- Closes the lower side of a mobile robot between its end bumpers, and carries a light band.
- Datum: chassis centre on the floor, z up. The chassis plate's edge lies at y = -282 and its top at z = 160, with M5 threads at x = -220, 0 and 220, y = -214.
- The bumpers end at x = -343 and 373.
- The light band's foot, 646 x 80 mm, is centred at (17, -239) and stands at z = 174.
- Castors swivel at (±300, -210). Their wheels sweep a radius of 101 mm and are 125 mm high.
- A scanner's hood, radius 47 mm, is centred at (-375, -220) and comes down to z = 174. The corner of its bracket passes that level at about (-316, -200).
- Stay inside y = -290 and at least 45 mm off the floor.
- Knocks from shoes and trolleys. 100 a year.

A wall and a ledge do both jobs, so the skirt is one 4 mm ABS sheet, routed flat and bent hot along a single line. A laser would melt the edges and give off hydrogen cyanide. A 6 mm cutter leaves a 3 mm radius in the notch's inner corner, which stays clear of the scanner's bracket. ABS takes knocks without denting and needs no paint. At 100 a year a forming tool isn't worth while for one bend.

The ledge is 88 deep and its top is at 174. That leaves 10 mm above the chassis plate for spacers at the three screws. The wall stands against the plate's edge and is 714 long, with 1 mm to each bumper.

Castor wheels that swing outward pass under the wall. Its lower edge therefore hangs to 50 only between x = -173 and 173, then rises to 145 over the wheels, 20 clear of them, with 48 mm radii at the knees. At the scanner's end the ledge has a round cut of radius 51, 4 clear of the hood, and a 35 x 7 notch for the bracket's corner.

The part in CadQuery (millimetres):

```python
"""Side skirt."""

import cadquery as cq

BASE_W = 580
GROUND_GAP = 50
SKIRT_Y, SKIRT_TOP, SKIRT_T, SKIRT_LEDGE, SKIRT_NOTCH = 286, 174, 4, 88, (35, 7)
SKIRT_ENDS, ARCH_X, ARCH_Z, ARCH_R, ARCH_LEAN = (-342, 372), 173, 145, 48, 22
SKIRT_SCREWS = [(x, -214) for x in (-220, 0, 220)]
SCANNER_AT = (-375, -220)
HOOD_R, HOOD_GAP = 47, 4  # a scanner's optics hood, and the room that the skirt leaves round it

front, rear = SKIRT_ENDS
outer, edge = -SKIRT_Y, SKIRT_LEDGE - SKIRT_Y
bend = 2 * SKIRT_T  # the outer radius; the inner one is SKIRT_T

sheet = (
    cq.Workplane("YZ", origin=(front, 0, 0))
    .moveTo(outer, GROUND_GAP)
    .lineTo(outer, SKIRT_TOP - bend)
    .tangentArcPoint((outer + bend, SKIRT_TOP), relative=False)
    .lineTo(edge, SKIRT_TOP)
    .lineTo(edge, SKIRT_TOP - SKIRT_T)
    .lineTo(outer + bend, SKIRT_TOP - SKIRT_T)
    .tangentArcPoint((outer + SKIRT_T, SKIRT_TOP - bend), relative=False)
    .lineTo(outer + SKIRT_T, GROUND_GAP)
    .close()
    .extrude(rear - front)
)

# it hangs low between the two castor arches
knee = ARCH_X + ARCH_LEAN
face = (
    cq.Workplane("XZ")
    .polyline([
        (front, SKIRT_TOP), (front, ARCH_Z), (-knee, ARCH_Z), (-ARCH_X, GROUND_GAP),
        (ARCH_X, GROUND_GAP), (knee, ARCH_Z), (rear, ARCH_Z), (rear, SKIRT_TOP),
    ])
    .close()
    .extrude(BASE_W)
    .edges("|Y")
    .filter(lambda e: abs(abs(e.Center().x) - knee) < 1)
    .fillet(ARCH_R)
    .edges("|Y")
    .edges("<Z")
    .fillet(8)
)

top = cq.Workplane("XY", origin=(0, 0, SKIRT_TOP))
hood = top.moveTo(*SCANNER_AT).circle(HOOD_R + HOOD_GAP).extrude(-SKIRT_T)
# round the scanner's bracket
notch = top.moveTo(front, edge - SKIRT_NOTCH[1]).rect(*SKIRT_NOTCH, centered=False).extrude(-SKIRT_T)
screws = top.pushPoints(SKIRT_SCREWS).circle(6 / 2).extrude(-SKIRT_T)

result = sheet.intersect(face).cut(hood).cut(notch).cut(screws)
```
